Inner half of a toy robot's left foot. Datum: ankle axis and seam with the outer half; x forward, y up, depth toward the other foot (mm).
- Outer half's rim: heel −36, toe 76, sole −38.8. Its 5.4 bosses, for 2.6 × 8 screws with 4.9 heads, end 11 beyond the seam at (−27.5, −21.5), (47, −7.3), (26, −3). The floor is at −40.
- Shin: reaches depth 14 and turns ±12° on a 3 × 40 pin at (0, 0).
- Steel link: 2 thick, at depth 6.7, pulls up to 250 N on a 4 × 24 pin at (16.9, 6.4), centred on it.
- Wheel: 28 across, depth 15 to 22.5, axle (38, −26).
- Roller: 10 across, depth 8 to 16, on a 3 × 50 pin at (−28.9, −35).
- Drive unit: 3.4 pegs at (56.5, −30) and (19, −18.5), depth 13.2 to 18.
- Toe weights: 5 × 18, centred at (66.2, −27.8), to depth 21.
- Ankle disc: 29 across, base at depth 23.5. Its two snap hooks, 6 wide at (0, ±8.5), point their barbs away from the axis and catch at depth 16.7.
- Stay within depth 42.
- 100,000 a year.

This half locates everything in the foot, so all seats grow from one shell and, but for the ankle disc's, open toward the seam. The drive's pegs enter two sockets with 0.1 mm of play all round. A pocket takes the toe weights with 0.15 mm of play on every side at their ends, where a rib stops them.

The pins stand still, and their seats close on them by the mould's draft. The link's pull is the largest load. Its pin sits 10.7 mm deep in a boss here and is held in the outer half too, so each takes 125 N. The draft leaves the seat 0.1 mm clear all round at its mouth, so the pin bears near its end: on 0.8 mm at first, and on 2.7 mm once the plastic gives by 0.02 mm. That is 125 / (4 × 2.7) = 12 MPa on average and about twice as much at the tip; ABS yields near 40 MPa, so the seat holds. A rib carries the pull up into the instep.

Windows in the sole let wheel and roller through to the floor, which lies 1.2 mm below. The top opening clears the shin by 0.3 mm.

Three screws enter from this side, hidden between the feet, in tubes that reach 12.2 mm past the seam to the outer half's bosses.

ABS, injection moulded, makes this shape in one piece with walls near 1.6 mm. A plainer room would leave the raised panel on the instep up to 4.3 mm thick, and the heel guard solid above y 25, up to 6 mm, and 4.5 mm thick low on its side. These places would sink and slow the cycle. So the room rises under the panel to leave 1.6 mm, and runs on into the guard to y 36, where it is 1 mm wide, with its end 1.6 mm inside both the guard's leaning side and its rounded upper corner. The guard's tip stays thicker, at 2.6 mm, and so does the step above the sole's rim, at about 2.7 mm.

CAD program (build123d, mm):

```python
"""Left foot inner."""

import cmath
import functools
import math
from bisect import bisect
from build123d import *

LIMB_WALL = 1.6
DRAFT, RIB_DRAFT, PIN_DRAFT = (math.tan(math.radians(a)) for a in (1.2, 0.7, 0.6))
SHUT_DRAFT = math.tan(math.radians(3))  # of a window's edges, along which cavity and core shut on each other
CORNER_R = 0.8
GATE_ROOM = 0.6
RIB = 1.2
FIT, GAP = 0.1, 0.3  # round trapped pieces; between shells
PILOT_D = 2.1
CLEAR_D = 2.9
BOSS_D, WELL_D, WELL_WALL, WELL_FLOOR, SPIGOT = 5.4, 5.5, 1.2, 1.8, 1.2
SEAT_GRIP = 0.03
HOOK_W = 6
HOOK_T = 1.2
HOOK_LENGTH = 6.8
HOOK_BARB = 0.7
HOOK_PLAY = 0.2
THIGH_X = 38.3
FOOT_X = 45
DISC_HOOKS = [((0, 8.5), 90), ((0, -8.5), 270)]
ANKLE_TONGUE_HALF = 14
HUMP_R = 30
SOLE = -38.8
FOOT = [(-36, SOLE), (76, SOLE, 2), (76, -29), (74.8, -28), (74, -17, 8), (56, -3, 30), (28.2, 10.4), (13.1, 44.3, HUMP_R), (-17.4, 24.5),
        (-23, 0), (-34.5, -19), (-34.8, -28), (-36, -29)]
FOOT_PLAN = (-40, -6, 50, 80)  # where the half widths below are taken
FOOT_WIDTHS = [(-42, (25.6, 33, 33, 20)), (-29, (25.6, 33, 33, 20)), (-28, (24.4, 31.8, 31.8, 18.8)), (-19, (24.2, 31.4, 31.4, 18.4)),
               (0, (24, 28.5, 26, 11)), (33, (20, 22.5, 20, 6))]
RIM_TAPER = (-32.6, -29)  # inside, the step of the sole's rim is drawn out between these heights
FOOT_ROOM = [(-36, SOLE, 2.8), (76, SOLE, 2.8), (76, RIM_TAPER[0], 6), (74.8, RIM_TAPER[1], 4), *FOOT[4:6], (*FOOT[6], 1), (*FOOT[7][:2], HUMP_R - 1), (*FOOT[8], 2.8),
             (*FOOT[9], 3), (*FOOT[10], 5), (-34.8, RIM_TAPER[1], 4), (-36, RIM_TAPER[0], 6)]  # one wall outside the room, with every corner round
HEEL_GUARD = [(-25.5, -8), (-30, 0), (-27.8, 38.5, 0, 4), (-24.4, 38.5), (-21.2, 22), (-15, 19), (-15, -8)]
HEEL_GUARD_ROOM = [(-23.9, -7), (-28.3, 0.5), (-26.4, 36, 0, 4), (-25.4, 36), (-22.6, 20.7), (-14, 17), (-14, -7)]  # 1 mm wide at its top
HEEL_GUARD_HALF, HEEL_GUARD_LEAN, HEEL_GUARD_EDGE = 18, -0.12, [(3.6, 0.2), (1.6, 0.42), (0.5, 0.72), (0, 1.1)]  # the edge rounds its upper corners
INSTEP = [(34, 2), (68, -17), (70, -11.5), (57, -1.4, 30), (36, 9.6)]
ANKLE_DISC_D, ANKLE_DISC_Z = 29, (23.5, 34.5)
ANKLE_GROOVE_W = 2.6
FOOT_SCREWS = [(-27.5, -21.5), (47, -7.3), (26, -3)]
WHEEL_Z = (15, 22.5)
WHEEL_AT = (38, -26)
ROLLER_D, ROLLER_Z, ROLLER_AT = 10, (8, 16), (-28.9, -35)
BALLAST = (42, 18, 2.5)
BALLAST_AT = (66.2, -27.8)
FOOT_PIN = (16.9, 6.4)
EYE_WALL = 1.55
SHIN_LINK_T, SHIN_LINK_PLAY = 2, 0.25  # steel strip; play to each side of it
PINS = {"Pivot pin": (3, 40), "Foot pin": (4, 24), "Roller axle": (3, 50), "Shin link pin": (3, 20), "Foot gear shaft": (2, 16), "Arm gear shaft": (2, 20)}
FOOT_CASE_PEGS = [(18.5, -4), (-19, 7.5)]
CASE_PEG_D = 3.4
CASE_PEG_SEAT = 13.2


def spun(point, degrees):
    p = complex(*point[:2]) * cmath.rect(1, math.radians(degrees))
    return p.real, p.imag


def plus(*points):
    return tuple(map(sum, zip(*points)))


def polar(radius, degrees):
    return spun((radius, 0), degrees)


def oblong(x0, x1, y0, y1, radius=0):
    return [(x0, y0, radius), (x1, y0, radius), (x1, y1, radius), (x0, y1, radius)]


def around(at, width, height, radius=0):
    return oblong(at[0] - width / 2, at[0] + width / 2, at[1] - height / 2, at[1] + height / 2, radius)


def outline(corners, inset=0.0, step=0.0, z=0.0, lean=0.0):
    """A closed wire through corners (x, y, radius, share), moved in by inset and by each edge's share of step, on a plane at z that rises by lean along Y."""
    corners = [(*c, *(0, 1)[len(c) - 2:]) for c in corners]
    spots = [complex(c[0], c[1] * math.hypot(1, lean)) for c in corners]
    ways = [(b - a) / abs(b - a) for a, b in zip(spots, spots[1:] + spots[:1])]
    hand = math.copysign(1, sum((a.conjugate() * b).imag for a, b in zip(spots, spots[1:] + spots[:1])))
    plane = Plane((0, 0, z), x_dir=(1, 0, 0), z_dir=(0, -lean, 1))
    place = lambda p: plane.from_local_coords((p.real, p.imag))
    runs = []
    for k, corner in enumerate(corners):
        u, v, before, after = ways[k - 1], ways[k], inset + step * corners[k - 1][3], inset + step * corner[3]
        bend = cmath.phase(v / u)
        tip = spots[k] + hand * (before * v - after * u) / math.sin(bend) if abs(bend) > 1e-6 else spots[k] + hand * 1j * u * after
        radius = corner[2] and max(corner[2] - max(before, after) * hand * math.copysign(1, bend), 0.4)
        cut = radius * math.tan(abs(bend) / 2)
        middle = tip + (v - u) / abs(v - u) * radius * (1 / math.cos(bend / 2) - 1) if radius else tip
        runs.append([place(p) for p in (tip - u * cut, middle, tip + v * cut)])
    edges = []
    for run, following, corner in zip(runs, runs[1:] + runs[:1], corners):
        edges += [Edge.make_three_point_arc(*run)] if corner[2] else []
        edges.append(Edge.make_line(run[2], following[0]))
    return Wire(edges)


def ruled(wires):
    """A solid through outlines of the same corners, with flat faces wherever their edges allow."""
    faces = [Face(wires[0]), Face(wires[-1])]
    for low, high in zip(wires, wires[1:]):
        for a, b in zip(low.edges(), high.edges()):
            p, q, r, s = a @ 0, a @ 1, b @ 1, b @ 0
            flat = a.geom_type == GeomType.LINE and abs((q - p).cross(s - p).normalized().dot(r - p)) < 1e-7
            faces.append(Face(Wire.make_polygon([p, q, r, s])) if flat else Face.make_surface_from_curves(a, b))
    return Solid(Shell(faces))


def prism(corners, z0, z1, inset=0.0, draft=DRAFT):
    """An outline drawn from z0 to z1, where it is narrower by its draft."""
    if not draft:
        return Solid.extrude(Face(outline(corners, inset, z=z0)), (0, 0, z1 - z0))
    return ruled([outline(corners, inset, z=z0), outline(corners, inset + draft * abs(z1 - z0), z=z1)])


def faceted(corners, levels, side=1, inset=0.0):
    """A chamfered body on one side of the seam, through levels (height, step, lean). With inset: the room in it, which reaches past the seam."""
    levels = [(*level, 0)[:3] for level in levels]
    normals = [complex(b[0] - a[0], b[1] - a[1]) for a, b in zip(levels, levels[1:])]
    normals = [n / abs(n) for n in normals] + [1j]
    mitres = [1 + (1j / inset if inset else 0)] + [(a + b) / (1 + (a * b.conjugate()).real) for a, b in zip(normals, normals[1:])]
    levels = [(z - inset * m.imag, step - inset * (1 - m.real), lean) for (z, step, lean), m in zip(levels, mitres)]
    if len(levels) > 2 and levels[-1][0] - levels[-2][0] < 0.3:  # a small chamfer has no counterpart inside
        levels[-2:] = [(levels[-1][0], *levels[-2][1:])]
    levels[1] = (levels[1][0], max(levels[1][1], RIB_DRAFT * (levels[1][0] - levels[0][0])), levels[1][2])
    return ruled([outline(corners, inset, step, side * z, side * lean) for z, step, lean in levels])


def turned(profile, at=(0, 0), side=1):
    """A round body from its half section (radius, z)."""
    face = Face(Wire.make_polygon([(r, 0, side * z) for r, z in profile]))
    return Solid.revolve(face, 360, Axis.Z).moved(Location((*at, 0), (0, 0, 37)))


def post(at, diameter, z0, z1, draft=RIB_DRAFT):
    """A round post that has its diameter at z0 and widens toward z1."""
    return turned([(0, z0), (diameter / 2, z0), (diameter / 2 + draft * abs(z1 - z0), z1), (0, z1)], at)


def web(corners, z0, z1):
    """A rib that has this outline at its tip z0, and thickens toward its root z1."""
    return prism(corners, z0, z1, draft=-RIB_DRAFT)


def window(corners, height, side, grow=0.0):
    """An opening through an outer wall, cut from the seam: at its end narrower than its outline by the draft, with edges that lean enough for the mould's halves to shut along them."""
    return prism(corners, side * (height + grow), -side * 1.5, DRAFT * (height + grow) - grow, -SHUT_DRAFT)


def creases(body, least=25):
    """The edges at which two faces meet at more than this angle."""
    faces = {}
    for face in body.faces():
        for edge in face.edges():
            faces.setdefault(edge, []).append(face)
    return [edge for edge, pair in faces.items() if len(pair) == 2 and pair[0].normal_at(edge @ 0.5).get_angle(pair[1].normal_at(edge @ 0.5)) > least]


def coved(room, side):
    """A room whose corners are rounded, but for those of its open face."""
    room = room.solid()
    mouth = min(room.faces(), key=lambda face: side * face.center().Z).edges()
    return room.fillet(CORNER_R, [edge for edge in creases(room) if edge not in mouth])


def seam(side, lean=0.0):
    return Plane((0, 0, 0), x_dir=(1, 0, 0), z_dir=(0, -lean * side, side))


def well_tube(at, meet, side, reach=42):
    """The sunk tube of a screw that enters from this side; its floor lies on the other half's boss at the level meet."""
    return post(at, WELL_D + 2 * WELL_WALL, meet - side * SPIGOT, side * reach)


def well_bore(at, meet, side, reach=45):
    """What is cut from that tube: the socket for the boss, the screw's clearance and the well."""
    socket, level = BOSS_D / 2 + FIT, side * meet
    top = WELL_D / 2 + RIB_DRAFT * (reach - level - WELL_FLOOR)
    return turned([(0, level - SPIGOT - 0.1), (socket + 0.2, level - SPIGOT - 0.1), (socket, level - SPIGOT + 0.3), (socket, level), (CLEAR_D / 2, level),
                   (CLEAR_D / 2, level + WELL_FLOOR), (WELL_D / 2, level + WELL_FLOOR), (top, reach), (0, reach)], at, side)


def boss(at, tip, side, diameter=BOSS_D, bore=PILOT_D, reach=42):
    """A hollow boss with a lead-in, from its tip to the wall on this side."""
    level, lead = side * tip, min(0.3, (diameter - bore) / 8)
    root = [(diameter / 2 + RIB_DRAFT * (reach - level), reach), (bore / 2 - PIN_DRAFT * (reach - level), reach)]
    return turned([(bore / 2, level + lead), (bore / 2 + lead, level), (diameter / 2, level), *root], at, side)


def pin_boss(at, tip, side, name, reach=42, middle=0.0):
    """A boss whose seat closes by its draft on the end of this pin, and is cored on to the wall."""
    (d, length), level = PINS[name], side * tip
    r, end, outside = (d - SEAT_GRIP) / 2, side * middle + length / 2 + 0.2, d / 2 + EYE_WALL
    mouth = r + PIN_DRAFT * (end - level)
    return turned([(mouth, level + 0.2), (mouth + 0.2, level), (outside, level), (outside + RIB_DRAFT * (reach - level), reach),
                   (r - 0.2 - PIN_DRAFT * (reach - end), reach), (r - 0.2, end), (r, end)], at, side)


def hook_place(spot, level=0.0, side=1):
    """The outer face of a hook's leg, where the cover lies on its shell; the barb points along Y."""
    at, turn = spot
    return Plane((*at, level), x_dir=(*polar(side, turn - 90), 0), z_dir=(0, 0, side)).location


def hook_ribs(spots, level, side):
    """Inside a shell: the ribs on whose ends the barbs catch."""
    rib = web(oblong(-HOOK_W / 2, HOOK_W / 2, 0, HOOK_PLAY + RIB), 0.15 - HOOK_LENGTH, -0.5)
    return [rib.moved(hook_place(spot, level, side)) for spot in spots]


def hook_holes(spots, level, side):
    hole = prism(oblong(-HOOK_W / 2 - GAP, HOOK_W / 2 + GAP, -HOOK_T - HOOK_BARB - HOOK_PLAY, HOOK_PLAY), -HOOK_LENGTH - 0.2, 1, draft=RIB_DRAFT)
    return [hole.moved(hook_place(spot, level, side)) for spot in spots]


def screwed(screws, side, well_side):
    """The wells or the bosses of one half."""
    return [(well_tube if side == well_side else boss)(at, meet, side) for at, meet in screws]


def hollow(room, fittings, side, lean=0.0):
    """Shells the part in hand: takes the room out but for its ribs and bosses, which may stand past the seam."""
    add(room.cut(*fittings) if fittings else room, mode=Mode.SUBTRACT)
    plane = seam(side, lean)
    tips = [f.split(plane, Keep.BOTTOM) for f in fittings if min(plane.to_local_coords(Vector(v)).Z for v in f.vertices()) < -0.01]
    if tips:
        add(tips)


def drill_wells(screws, side, well_side):
    if side == well_side:
        add([well_bore(at, meet, side) for at, meet in screws], mode=Mode.SUBTRACT)


FOOT_WELLS = [(at, 11) for at in FOOT_SCREWS]
LINK_SHIFT = THIGH_X - FOOT_X  # of the links from the foot's seam


def heel_guard_room(side, inset):
    """Its bevelled end leans with the guard's side, and its top draws down to stay one wall inside the rounded upper corner."""
    end, more = HEEL_GUARD_HALF - inset, inset - LIMB_WALL
    return faceted(HEEL_GUARD_ROOM, [(-1, more), (end - CORNER_R, more + 0.25, HEEL_GUARD_LEAN), (end, more + 0.65, HEEL_GUARD_LEAN)], side)


def instep_panel(side, inset=0.0):
    """The raised panel on the instep. With inset: the room under it."""
    return faceted(INSTEP, [(0, 0), (13, 0.25), (15, 1.2)], side, inset)


def foot_body(side, inset=0.0):
    plans = [Wire.make_polygon([*((x, y, side * (w - inset * 1.05)) for x, w in zip(FOOT_PLAN, widths)), (FOOT_PLAN[-1], y, -side * 3), (FOOT_PLAN[0], y, -side * 3)])
             for y, widths in FOOT_WIDTHS]
    boot = prism(FOOT, -side * bool(inset), side * 36, inset, RIB_DRAFT) & ruled(plans)
    levels = [(0, 0), *((HEEL_GUARD_HALF - less, step, HEEL_GUARD_LEAN) for less, step in HEEL_GUARD_EDGE)]
    if inset:
        return boot.fuse(heel_guard_room(side, inset))
    return boot.fuse(faceted(HEEL_GUARD, levels, side), instep_panel(side))


def between(places, values, at):
    k = min(max(bisect(places, at) - 1, 0), len(places) - 2)
    return values[k] + (values[k + 1] - values[k]) * (at - places[k]) / (places[k + 1] - places[k])


def foot_room(side):
    """Its flank is one smooth face, which a radius joins to sole, toe, instep and heel."""
    heights = [FOOT_WIDTHS[0][0], *RIM_TAPER, *(y for y, _ in FOOT_WIDTHS[3:])]
    width = lambda x, y: between(heights, [between(FOOT_PLAN, widths, x) for _, widths in FOOT_WIDTHS], y) - LIMB_WALL * 1.1
    flank = Face.make_surface_from_array_of_points([[(x, y, side * width(x, y)) for x in range(-38, 84, 4)] for y in range(-41, 34, 2)], tol=0.05, min_deg=3, max_deg=3)
    boot = Solid.extrude(flank, (0, 0, -side * 40)) & prism(FOOT_ROOM, -side, side * 36, LIMB_WALL, RIB_DRAFT)
    return coved(boot, side).fuse(heel_guard_room(side, LIMB_WALL), instep_panel(side, LIMB_WALL))


def foot_gaps(side, grow=0.0):
    """The mouth for the shin's tongue, and the windows of wheels and rollers in the sole."""
    mouth = window([(-12.5, 18), (12, 18), (17.5, 29), (0, 36), (-18.5, 28.5)], ANKLE_TONGUE_HALF + GAP, side, grow)
    wheels = window(around((WHEEL_AT[0], SOLE + 0.5), 20.5, 4), WHEEL_Z[1] + 1, side, grow)
    rollers = window(around((ROLLER_AT[0], SOLE + 0.5), ROLLER_D, 3.6), ROLLER_Z[1] + GAP, side, grow)
    return [mouth, wheels, rollers]


def ankle_pocket(side, wall=0.0):
    return post((0, 0), ANKLE_DISC_D + 0.4 + 2 * wall, side * (ANKLE_DISC_Z[0] - wall), side * 40)


def ankle_grooves(side):
    """In the pocket's wall, for the vestige of the disc's gate, whichever way round the disc is snapped in."""
    return prism(around((0, 0), ANKLE_DISC_D + 2 * GATE_ROOM, ANKLE_GROOVE_W), side * ANKLE_DISC_Z[0], side * 40, draft=-RIB_DRAFT)


def foot_half(side):
    with BuildPart() as half:
        add(foot_body(side))
        eye = LINK_SHIFT + side * (SHIN_LINK_T / 2 + SHIN_LINK_PLAY)
        pins = [pin_boss((0, 0), side * (ANKLE_TONGUE_HALF + 0.2), side, "Pivot pin", ANKLE_DISC_Z[0] - 1), pin_boss(FOOT_PIN, eye, side, "Foot pin", middle=LINK_SHIFT),
                pin_boss(ROLLER_AT, side * (ROLLER_Z[1] + GAP), side, "Roller axle")]
        pins.append(web(oblong(FOOT_PIN[0], FOOT_PIN[0] + RIB, FOOT_PIN[1] + 2.8, HUMP_R), side * max(side * eye + 0.3, 0.2), side * 40))  # takes the link's pull to the hump
        sockets = [boss(plus(WHEEL_AT, at), side * CASE_PEG_SEAT, side, CASE_PEG_D + 2.6, CASE_PEG_D + 2 * FIT) for at in FOOT_CASE_PEGS]
        plates = around(BALLAST_AT, 2 * (BALLAST[2] + FIT), BALLAST[1] + 2 * FIT)
        pocket = prism(plates, side * 14, side * 40, -RIB - FIT, -RIB_DRAFT).cut(prism(plates, side * 13, side * 41, -0.15, RIB_DRAFT))
        end = web(around(BALLAST_AT, 2 * BALLAST[2] + 1, RIB), side * (BALLAST[0] / 2 + FIT), side * 40)
        disc_seat = [ankle_pocket(side, LIMB_WALL), *hook_ribs(DISC_HOOKS, side * ANKLE_DISC_Z[0], side)]
        hollow(foot_room(side), [*screwed(FOOT_WELLS, side, -1), *pins, *sockets, pocket, end, *disc_seat], side)
        add([*foot_gaps(side), ankle_pocket(side), ankle_grooves(side)], mode=Mode.SUBTRACT)
        add(hook_holes(DISC_HOOKS, side * ANKLE_DISC_Z[0], side), mode=Mode.SUBTRACT)
        drill_wells(FOOT_WELLS, side, -1)
    return half.part


@functools.cache
def make_right_foot_inner():
    return foot_half(-1)


result = mirror(make_right_foot_inner(), Plane.XY)
```
